- Guides one carbon brush of a small motor toward the commutator and feeds it with current, up to 15 A.
- Datum: motor axis at y = 0, with the insulating plate it stands on at z = 0. The brush slides along y, on the plate.
- Brush: 6 wide, 8 high, its back at y = 20 when new. It moves in 3.8 as it wears. Commutator radius is 11.5.
- A flexible copper wire leaves the brush's top at y = 18 and travels with it.
- A spring pushes from behind, against a post at y = 24.6.
- For assembly the brush must be held back by 1.2. It has a 1.2 cross hole at y = 18, z = 3.
- The plate has two 2.1 holes at x = ±6.1, y = 17.5.
- Two wires are soldered to the guide.
- 100,000 a year.

The guide is a slide and a conductor at once, and wires are soldered to it. Brass C260 does all three, and 0.4 mm strip in a progressive die suits 100,000 a year.

The plate already forms the floor, so a hat section closes the channel with three sides. Inside it is 6.2 by 8.2 mm, which gives the brush 0.2 mm of play each way. It runs from y = 12.5 to 24, which is 1 mm off the commutator and 0.6 mm short of the post.

The feet reach 9.2 mm to each side and have 2.1 mm holes over those of the plate. A 1.6 mm slot in the roof lets the copper wire follow the brush over its whole wear: its end centres are at y = 13.7 and 20.4, and the wire ends at 14.2.

A 1.2 mm hole crosses both walls at y = 19.2. With the brush pushed back by 1.2 mm the holes line up, and a wire parks it.

The part in OpenSCAD (millimetres):

```openscad
// Brush guide. A hat section along y; z = 0 lies on the brush plate, the origin on the motor's axis.

$fn = 96;
eps = 0.01;

BRUSH_W = 6;
BRUSH_H = 8;
BRUSH_PLAY = 0.2;
GUIDE_T = 0.4;
GUIDE_R = 0.4;
GUIDE_FROM = 12.5;
GUIDE_TO = 24;
GUIDE_HALF = 9.2;
GUIDE_W = BRUSH_W + BRUSH_PLAY;
GUIDE_H = BRUSH_H + BRUSH_PLAY;
PIGTAIL_SLOT = [13.7, 20.4, 1.6];
PARK_D = 1.2;
PARK_R = 19.2;
PARK_Z = 3;
RIVET_HOLE = 2.1;
RIVET_X = 6.1;
RIVET_Y = 17.5;

wall = GUIDE_W / 2;
top = GUIDE_H + GUIDE_T;

function arc(centre, r, from, to, steps = $fn / 4) =
    [for (i = [0:steps]) let (a = from + (to - from) * i / steps) centre + r * [cos(a), sin(a)]];

function mirrored(points) =
    [for (i = [len(points) - 1:-1:0]) [-points[i][0], points[i][1]]];

module section() {
    // centres of the bends at the foot and at the top of the wall
    foot = [wall + GUIDE_T + GUIDE_R, GUIDE_T + GUIDE_R];
    shoulder = [wall - GUIDE_R, GUIDE_H - GUIDE_R];

    half = concat(
        [[GUIDE_HALF, 0], [GUIDE_HALF, GUIDE_T]],
        arc(foot, GUIDE_R, 270, 180),
        arc(shoulder, GUIDE_R + GUIDE_T, 0, 90)
    );
    under = concat(
        arc(shoulder, GUIDE_R, 90, 0),
        arc(foot, GUIDE_R + GUIDE_T, 180, 270)
    );
    polygon(concat(half, mirrored(half), mirrored(under), under));
}

module pigtail_slot() {
    hull()
        for (y = [PIGTAIL_SLOT[0], PIGTAIL_SLOT[1]])
            translate([0, y])
                circle(d = PIGTAIL_SLOT[2]);
}

difference() {
    translate([0, GUIDE_TO, 0])
        rotate([90, 0, 0])
            linear_extrude(GUIDE_TO - GUIDE_FROM)
                section();

    translate([0, 0, -eps])
        linear_extrude(top + 2 * eps) {
            for (side = [1, -1])
                translate([side * RIVET_X, RIVET_Y])
                    circle(d = RIVET_HOLE);
            pigtail_slot();
        }

    translate([0, PARK_R, PARK_Z])
        rotate([0, 90, 0])
            cylinder(d = PARK_D, h = 2 * GUIDE_HALF, center = true);
}
```
